Behind the mast of a driverless stacker, a steered drive unit swings out through an opening in an upright bulkhead, and a guard must keep cables and hands away from it. Measured from the steering axis toward the mast, the bulkhead's face is at 93 mm, the unit sweeps out to 126 mm, and a cross tie of the mast travels up and down at 138 mm. A fixed tongue of the deck, 235 mm wide, reaches out through the opening to 128 mm, between 275 and 295 mm above the floor. The opening is 236 mm wide up to 379 mm above the floor, then 80 mm wide up to 485 mm; a separate flat lid will close the guard's top. It carries no load but a push by hand, must come off for service, and is needed 300 times a year in dry halls.

Only 12 mm lies between the swinging unit and the moving tie, so the wall has to be thin and flat. I use 2 mm S235, laser cut and folded to a hat section. Its front wall fills 130 to 132 from the steering axis, which leaves 2 to the deck's tongue, 4 to the drive unit and 6 to the tie.

The hat is 256 wide outside, so its side walls stand outside the 236 opening. It runs from z = 90 to 495, past the top of the narrow slot. The side folds also stiffen the front wall against a push.

Flanges of 30 lie flat on the bulkhead, each with two 6.6 holes for M6 screws, 294 apart across the guard. They face the mast side, so the guard comes off without touching the drive. With the forks down, though, the tie stands at z = 118 to 218, over the lower screws and only 6 in front of the guard. So raise the forks fully, prop the mast's moving stage and switch the truck off before reaching in. Four straight folds need no special tool.

CAD program (FreeCAD, mm):

```python
"""Drive guard, in the truck's axes: the steering axis stands at x = -315, +x points to the mast, and z = 0 is the floor."""

import math
import FreeCAD as App
import Part
from FreeCAD import Vector

BULK_X = -222
GUARD_X, GUARD_HALF, GUARD_T, GUARD_LOW, GUARD_TOP = -183, 128, 2, 90, 495  # over the drive unit's opening
GUARD_SCREWS = [(s * (GUARD_HALF + 19), z) for s in (-1, 1) for z in (GUARD_LOW + 40, GUARD_TOP - 40)]
CLEAR = {3: 3.4, 4: 4.5, 5: 5.5, 6: 6.6, 8: 9, 10: 11, 12: 13.5, 16: 17.5}


def mirrored(half):
    """The points, then their mirror images about the first axis, in the reverse order."""
    return [*half, *((p[0], -p[1], *p[2:]) for p in reversed(half))]


def rounding(before, at, after, r):
    """Start, middle and end of the arc of radius r in a corner."""
    a, b = (before - at).normalize(), (after - at).normalize()
    half = a.getAngle(b) / 2
    return at + a * (r / math.tan(half)), at + (a + b).normalize() * (r / math.sin(half) - r), at + b * (r / math.tan(half))


def outline(points):
    """A face inside the points; a third number rounds that corner."""
    spots = [Vector(p[0], p[1], 0) for p in points]
    turns = []
    for k, (s, p) in enumerate(zip(spots, points)):
        if len(p) > 2:
            turns.append(rounding(spots[k - 1], s, spots[(k + 1) % len(spots)], p[2]))
        else:
            turns.append((s, None, s))
    edges = []
    for k, (start, middle, end) in enumerate(turns):
        if middle is not None:
            edges.append(Part.Arc(start, middle, end).toShape())
        edges.append(Part.LineSegment(end, turns[(k + 1) % len(turns)][0]).toShape())
    return Part.Face(Part.Wire(edges))


t, foot = GUARD_T, BULK_X + GUARD_T
hat = mirrored([(foot, -GUARD_HALF - 30), (foot, -GUARD_HALF, t), (GUARD_X, -GUARD_HALF, 2 * t)])
inside = mirrored([(BULK_X, -GUARD_HALF - 30), (BULK_X, -GUARD_HALF + t, 2 * t), (GUARD_X - t, -GUARD_HALF + t, t)])

# Section of bent sheet, with concentric corners
section = outline([*hat, *reversed(inside)])
section.translate(Vector(0, 0, GUARD_LOW))
guard = section.extrude(Vector(0, 0, GUARD_TOP - GUARD_LOW))

holes = [Part.makeCylinder(CLEAR[6] / 2, t, Vector(BULK_X, y, z), Vector(1, 0, 0)) for y, z in GUARD_SCREWS]
guard = guard.cut(Part.makeCompound(holes))

result = guard
Part.show(result)
```
